This piece carries one driven wheel of a small outdoor rover and brings it the motor's torque. Measured outward from the rover's middle plane, it meets a steel coupling hub at 128 to 155 mm, a belt flange and pulley at 155 to 194, two 6204 bearings (20 × 47 × 14) that start at 200 and 250, a lip seal for a 25 mm shaft at 265 to 272, and a wheel hub at 276 to 316. Coupling, pulley and wheel hub are bored 20 with 6 mm keyways, and a washer with a 9 mm hole lies on the hub's outer face. Peak torque is 70 N m, which may all leave at the pulley or at the wheel. The tyre touches the ground 292 out and 178 below the axis, and brings 470 N upward and 370 N sideways. Four are needed a year.

The bending moment is largest at the outer bearing's middle, 257 out: 370 × 178 + 470 × 35 = 82 N m, or 105 MPa on 20 mm. Torque gives 79 MPa on the 16.5 mm left under a keyway. C45 steel bears both, and takes a ground finish for bearings and seal.

I turn it on a centre, mill the keyways and grind the seats to 20.01 mm, so that the inner rings sit tight. Between them the shaft drops to 19.6, which leaves two short seats to press over. A 25 mm collar from 264 to 276 does three jobs: it stops the outer bearing, carries the seal's lip and gives the wheel hub its shoulder. A circlip groove holds the inner bearing.

One 56 mm keyway serves coupling and pulley together; a 28 mm one serves the hub. The outer end stops at 315, 1 mm inside the hub's face, so an M8 screw and the washer clamp the hub and not the axle.

CAD program (build123d, mm):

```python
"""Axle."""

from build123d import *

PITCH = {3: 0.5, 4: 0.7, 5: 0.8, 6: 1, 8: 1.25, 10: 1.5}
TAP_DRILL = {4: 3.3, 5: 4.2, 6: 5, 8: 6.8}
BREAK = 0.5  # lead-in on turned edges
JOURNAL_FIT = 0.01
HUB_X = 276
HUB_END_X = 316
AXLE_D, COLLAR_D, AXLE_RELIEF_D, AXLE_END_X = 20, 25, 19.6, 128
WHEEL_BEARING = (20, 47, 14)  # 6204
BEARING_X, AXLE_JOURNAL = (200, 250), AXLE_D + JOURNAL_FIT
COLLAR_X = BEARING_X[1] + WHEEL_BEARING[2]
DRIVE_KEY = (160, 56)
HUB_KEY = (295, 28)
KEY_W = 6
KEY_SINK = 3.5
SHAFT_CLIP = (19, 1.3, 1.2)


def broken(outline, size=BREAK):
    """A half section of (diameter, z) corners, anticlockwise, with its outside corners chamfered."""
    points = []
    for k, (d, z) in enumerate(outline):
        a, b, c = (Vector(p[0] / 2, p[1]) for p in (outline[k - 1], (d, z), outline[(k + 1) % len(outline)]))
        u, v = (b - a).normalized(), (c - b).normalized()
        if d and u.cross(v).Z > 0.99 and min((b - a).length, (c - b).length) > 2 * size:
            points += [(round(2 * p.X, 3), round(p.Y, 3)) for p in (b - u * size, b + v * size)]
        else:
            points.append((d, z))
    return points


def half_section(outline):
    with BuildSketch(Plane.XZ) as section:
        Polygon(*[(d / 2, z) for d, z in outline], align=None)
    return section.sketch


def ring_section(d0, d1, z, width):
    return half_section([(d0, z), (d1, z), (d1, z + width), (d0, z + width)])


def drilled_depth(d, depth):
    return depth + 3 * PITCH[d]


def tapped_hole(d, depth):
    """A blind thread, down from z = 0, with the tap drill's run-out and point."""
    core, floor = TAP_DRILL[d], drilled_depth(d, depth)
    with BuildPart() as hole:
        revolve(half_section([(0, -floor - 0.3 * core), (core, -floor), (core, -depth), (d, -depth), (d, 0), (0, 0)]), Axis.Z)
    return hole.part


AXLE_TIP_X, AXLE_TAP = HUB_END_X - 1, 18
AXLE_GROOVE_X = BEARING_X[0] - SHAFT_CLIP[1]
AXLE_RELIEF = (BEARING_X[0] + WHEEL_BEARING[2] + 1, BEARING_X[1] - BEARING_X[0] - WHEEL_BEARING[2] - 2)  # between the journals: start and length


def axle_outline(end):
    return broken([(0, end), (AXLE_D - 0.02, end), (AXLE_D - 0.02, AXLE_GROOVE_X), (AXLE_JOURNAL, BEARING_X[0]), (AXLE_JOURNAL, COLLAR_X), (COLLAR_D, COLLAR_X), (COLLAR_D, HUB_X),
                   (AXLE_D - 0.02, HUB_X), (AXLE_D - 0.02, AXLE_TIP_X), (0, AXLE_TIP_X)], 0.8)


end = AXLE_END_X
keys = (DRIVE_KEY, HUB_KEY)

with BuildPart() as axle:
    revolve(half_section(axle_outline(end)), Axis.Z)
    revolve(ring_section(SHAFT_CLIP[0], AXLE_D + 1, AXLE_GROOVE_X, SHAFT_CLIP[1]), Axis.Z, mode=Mode.SUBTRACT)
    revolve(ring_section(AXLE_RELIEF_D, AXLE_D + 1, *AXLE_RELIEF), Axis.Z, mode=Mode.SUBTRACT)
    with BuildSketch(Plane.YZ.offset(AXLE_D / 2 - KEY_SINK)):
        for middle, length in keys:
            with Locations((0, middle)):
                SlotOverall(length, KEY_W, rotation=90)
    extrude(amount=KEY_W, mode=Mode.SUBTRACT)
    with Locations((0, 0, AXLE_TIP_X)):
        add(tapped_hole(8, AXLE_TAP), mode=Mode.SUBTRACT)

result = axle.part
```
